Design the right-hand long beam of a spraying drone's frame. Zero is mid-length and mid-height, x to the tail; insets run inward from the outer face.

- Arm blocks, outside: M6 at x ±210 and ±335, z ±32. Each needs a cable way of 70 × 40 mm at x ±268.
- Arm rests, outside: M5 at x 60 (z −24, −4) and x −60 (z 24, 4).
- Deck above and floor below, 90 mm apart, inset 14: M5 at x −417, −273, −143, 263, 389 and 417, into cross members and a divider that reach in between the flanges; a 5 mm spring pin at 252, through plate, beam and divider.
- Legs, same inset: M8 down through the bottom at x ±363, driven from above.
- Battery guides on top, same inset: M5 at x −194 ± 10 and 310 ± 10.
- Tank on top, inset 10.5: M6 from below at x −42 and 158. It brings 500 N.

The beam may reach x ±435. It is sprayed and hosed. 200 a year.

Everything bolts to one outer face or to a top and bottom 90 mm apart, so a channel open to the inside suits: 90 × 25 × 2.5 mm in 6061-T6, sawn to 864 mm, milled and anodised. At 200 a year stock section needs no tooling of its own.

The tank bends it little. The 500 N gives about 45 N m between the arm blocks, and with a section modulus of 6,050 mm³ through the tank's screw and key holes, where the moment is greatest, that is 7.4 MPa. The flanges are 25 mm deep because the screw line lies 14 mm in and needs room for nuts beyond it.

Behind each arm block the web has a 76 × 44 mm window with 10 mm corners for the cables. The open side lets screws be reached, but two kinds need a key from the far flange: 14 mm holes above let the leg screws pass, and 11 mm holes below let a key reach the tank's screws. The guides' holes are sized for clinched M5 nuts. The 5 mm pin holes at x 252 are drawn finished, but must not be milled with the rest: they are drilled on the screwed-up frame, through plate, beam and divider at once, so that they line up.

CAD program (build123d, mm):

```python
"""Side beam right."""

import functools
import math
from collections import namedtuple
from build123d import *

def tan(degrees):
    return math.tan(math.radians(degrees))


ROTOR_XY = 806  # each rotor from the middle, along and across
ARM_ANGLE = 49  # arm against the long axis
ARM_Z = 755
TANK_X = 58  # middle of the tank and of the two batteries
BATTERY_OFF = 252  # each battery from the tank's middle
BEAM_X, BEAM_Y = 432, 165  # half length; outer face of the web
BEAM_H, BEAM_W, BEAM_T = 90, 25, 2.5  # channel open to the inside
FRAME_LOW = ARM_Z - BEAM_H / 2
BOLT_Y = 151  # line of the screws in the beams' flanges
WINDOW_X, WINDOW_L, WINDOW_H, WINDOW_R = 268, 76, 44, 10  # cable way behind each corner block
MEMBERS = [(-BEAM_X, 1), (TANK_X - 316, -1), (TANK_X - 186, -1), (TANK_X + 316, 1), (BEAM_X, -1)]  # back face and way of the tabs
MEMBER_SCREW = 15
MEMBER_X = [x + way * MEMBER_SCREW for x, way in MEMBERS]
DIVIDER_X = TANK_X + 186
DIVIDER_PIN = 8
DIVIDER_SCREW = 19
DOWEL_D = 5
PLATE_T = 3  # decks and floors
FLOOR_Z = FRAME_LOW - PLATE_T
BLOCK_X = ROTOR_XY - (ROTOR_XY - BEAM_Y) / tan(ARM_ANGLE)  # the arm's axis passes the web here
BLOCK_SCREWS = [(x, z) for x in (-39, 86) for z in (-32, 32)]
REST_X = 60
REST_SCREWS = (-24, -4)
LEG_TOP = (363, BOLT_Y, FLOOR_Z)
ANCHOR_X = 100
ANCHOR_Y = 154.5
GUIDE_SCREW = 10
GUIDE_X = [TANK_X + s * BATTERY_OFF for s in (-1, 1)]
Y = Vector(0, 1, 0)
Z = Vector(0, 0, 1)
SIDES = (-1, 1)
LEAD_IN = 0.3  # chamfer at the mouth of a reamed hole
PITCH = {3: 0.5, 4: 0.7, 5: 0.8, 6: 1, 8: 1.25, 12: 1.75}
CLINCH = {4: (5.4, 7.9), 5: (6.4, 8.7)}  # shank and body of a self-clinching nut
Bore = namedtuple("Bore", "at way d depth kind")  # kind: drill (through), blind, flat, ream, tap (blind), tap through
SUB = Mode.SUBTRACT


def bore(at, way, d, depth, kind="drill"):
    return Bore(Vector(at), Vector(way).normalized(), d, depth, kind)


def rod(at, way, d, length, mode=Mode.ADD, end_d=None):
    """A cylinder or cone from a point along a direction."""
    with Locations(Plane(at, z_dir=way)):
        up = (Align.CENTER, Align.CENTER, Align.MIN)
        Cylinder(d / 2, length, align=up, mode=mode) if end_d is None else Cone(d / 2, end_d / 2, length, align=up, mode=mode)


def core_depth(hole):
    """A blind thread is drilled three pitches deeper than it is tapped."""
    return hole.depth + 3 * PITCH[hole.d]


def drill(holes):
    for h in holes:
        rod(h.at, h.way, h.d, h.depth, SUB)
        if h.kind == "ream":
            rod(h.at, h.way, h.d + 2 * LEAD_IN, LEAD_IN, SUB, h.d)
        if h.kind == "blind":
            rod(h.at + h.way * h.depth, h.way, h.d, h.d / 2 / tan(59), SUB, 0)
        if h.kind == "tap":
            core = h.d - PITCH[h.d]
            rod(h.at, h.way, core, core_depth(h), SUB)
            rod(h.at + h.way * core_depth(h), h.way, core, core / 2 / tan(70), SUB, 0)


def figure(points):
    """A polygon; a third number rounds that corner."""
    with BuildSketch() as sketch:
        flat = [p[:2] for p in points]
        turning = sum(a[0] * b[1] - b[0] * a[1] for a, b in zip(flat, flat[1:] + flat[:1]))
        Polygon(*(flat if turning > 0 else flat[::-1]), align=None)
        for p in points:
            if len(p) > 2:
                fillet(sketch.vertices().sort_by_distance((p[0], p[1], 0))[0], p[2])
    return sketch.sketch


def oblong(x0, x1, y0, y1, r=0):
    return figure([(x, y, r) if r else (x, y) for x, y in ((x0, y0), (x1, y0), (x1, y1), (x0, y1))])


def prism(sketch, plane, start, end, mode=Mode.ADD):
    extrude(plane.offset(start) * sketch, amount=end - start, dir=plane.z_dir, mode=mode)


BEAM_BOLT = BOLT_Y - BEAM_Y
FRAME_HOLES = [*[(x, 5.5) for x in (*MEMBER_X, DIVIDER_X + DIVIDER_SCREW)], (DIVIDER_X + DIVIDER_PIN, DOWEL_D)]
BEAM_HOLES = [
    *[bore((s * (BLOCK_X + x), 0, z), -Y, 6.6, BEAM_T) for s in SIDES for x, z in BLOCK_SCREWS],
    *[bore((s * REST_X, 0, s * z), -Y, 5.5, BEAM_T) for s in SIDES for z in REST_SCREWS],
    *[bore((x, BEAM_BOLT, s * BEAM_H / 2), Z * -s, size, BEAM_T) for s in SIDES for x, size in FRAME_HOLES],
    *[bore((TANK_X + i * ANCHOR_X, ANCHOR_Y - BEAM_Y, s * BEAM_H / 2), Z * -s, size, BEAM_T) for s, size in ((1, 6.6), (-1, 11)) for i in SIDES],  # for the tank's screws and their key
    *[bore((x + s * GUIDE_SCREW, BEAM_BOLT, BEAM_H / 2), -Z, CLINCH[5][0], BEAM_T) for s in SIDES for x in GUIDE_X],
    *[bore((s * LEG_TOP[0], BEAM_BOLT, BEAM_H / 2), -Z, 14, BEAM_T) for s in SIDES],  # the leg screw passes here
    *[bore((s * LEG_TOP[0], BEAM_BOLT, -BEAM_H / 2), Z, 9, BEAM_T) for s in SIDES]]


def channel(width, depth, wall, side_wall):
    """A U with its back on the first axis, open toward the second."""
    w, i = width / 2, width / 2 - side_wall
    return [(-w, 0), (w, 0), (w, depth), (i, depth), (i, wall), (-i, wall), (-i, depth), (-w, depth)]


BEAM_SECTION = [(-v, u) for u, v in channel(BEAM_H, BEAM_W, BEAM_T, BEAM_T)]


def beam_window(s):
    return oblong(s * WINDOW_X - WINDOW_L / 2, s * WINDOW_X + WINDOW_L / 2, -WINDOW_H / 2, WINDOW_H / 2, WINDOW_R)


@functools.cache
def make_side_beam_right():
    with BuildPart() as beam:
        prism(figure(BEAM_SECTION), Plane.YZ, -BEAM_X, BEAM_X)
        for s in SIDES:
            prism(beam_window(s), Plane.XZ, 0, BEAM_T, SUB)
        drill(BEAM_HOLES)
    return beam.part


result = make_side_beam_right()
```
